- Small fixed weights take out the unbalance left in the turning frames of a three-axis table. Each should add at least 0.1 kg.
- They stand on the flat face of a motor's end plate, at M6 threads on a 114 mm radius. The plate is 8 mm thick and 264 mm across.
- The two closest threads are 20° apart, which is 39.6 mm between centres.
- At one place an encoder's read head ends 21 mm short of the thread.
- A cover lies 54 mm above the plate.
- The frames turn to any attitude, at up to 300 deg/s, so nothing may work loose.
- Dry laboratory air; 120 pieces a year.

The closest pair of threads limits the diameter to under 39 mm, and the plate's edge, 18 mm outside the thread circle, sets it at 36 mm. That leaves 3.6 mm between neighbours and 3 mm to the read head.

Steel gives the mass in little height: (36² − 6.6²) × π/4 × 18 mm³ × 7.85 g/cm³ = 0.139 kg. At 114 mm radius one weight is worth 0.016 kg m about the plate's centre.

It is a plain C45 disc turned from bar, blackened against rust, with 0.5 mm chamfers on the outer edges. One M6 × 25 screw through the 6.6 mm hole stands 7 mm in the 8 mm plate and does not come out behind it. It is set with thread locker, so that it does not work loose as the frame turns. Both faces are flat, so the screw clamps it squarely and it fits either way up.

The part in build123d (millimetres):

```python
"""Trim weight."""

from build123d import *

PITCH = {3: 0.5, 4: 0.7, 5: 0.8, 6: 1, 8: 1.25, 10: 1.5, 12: 1.75, 16: 2, 20: 2.5}
TAP_DRILL = {3: 2.5, 4: 3.3, 5: 4.2, 6: 5, 8: 6.8, 10: 8.5, 12: 10.2, 16: 14, 20: 17.5}
CLEARANCE = {3: 3.4, 4: 4.5, 5: 5.5, 6: 6.6, 8: 9, 10: 11, 12: 13.5, 16: 17.5}
COUNTERBORE = {4: 8, 5: 10, 6: 11, 8: 15, 10: 18, 12: 20, 16: 28}
COUNTERSINK = 2.24  # times the thread, ISO 10642
DOWEL_GRIP = 0.02  # the hole that keeps an m6 dowel is reamed this much under
EDGE_BREAK = 0.4  # on cut edges that a hand meets
WEIGHT_D = 36
WEIGHT_H = 18
DOWN = (Align.CENTER, Align.CENTER, Align.MAX)


def section(points):
    """The half section of a turned piece from (radius, z) or (radius, z, chamfer)."""
    with BuildSketch(Plane.XZ) as shape:
        Polygon(*[p[:2] for p in points], align=None)
        for p in points:
            if len(p) > 2:
                chamfer(shape.vertices().sort_by_distance(p[:2])[0], p[2])
    return shape.sketch


def drill(table):
    """Cuts a table of holes; threads are plain, over a tap drill three pitches deeper."""
    for h in table.values():
        steps = [(h.size - DOWEL_GRIP * (h.kind == "tight"), h.depth)]
        if h.kind == "tapped":
            steps.append((TAP_DRILL[h.size], h.depth + 3 * PITCH[h.size]))
        if h.kind == "counterbored":
            steps = [(CLEARANCE[h.size], h.depth), (COUNTERBORE[h.size], h.sink)]
        if h.kind == "countersunk":
            steps = [(CLEARANCE[h.size], h.depth)]
        with Locations(*h.places(-1)):
            for d, depth in steps:
                Cylinder(d / 2, depth + 1, align=DOWN, mode=Mode.SUBTRACT)
            if h.kind == "countersunk":
                r = COUNTERSINK * h.size / 2 + 1
                Cone(1, r, r - 1, align=DOWN, mode=Mode.SUBTRACT)
            if h.broken:
                Cone(h.across / 2, h.across / 2 + EDGE_BREAK + 1, EDGE_BREAK + 1, align=DOWN, mode=Mode.SUBTRACT)


def cut_slot(slot):
    extrude(slot.shape(), -slot.depth, dir=slot.out, mode=Mode.SUBTRACT)


WEIGHT_SECTION = [(CLEARANCE[6] / 2, 0), (WEIGHT_D / 2, 0, 0.5), (WEIGHT_D / 2, WEIGHT_H, 0.5), (CLEARANCE[6] / 2, WEIGHT_H)]
points = WEIGHT_SECTION
holes = None
slot = None

with BuildPart() as piece:
    revolve(section(points), Axis.Z)
    drill(holes or {})
    if slot:
        cut_slot(slot)

result = piece.part
```
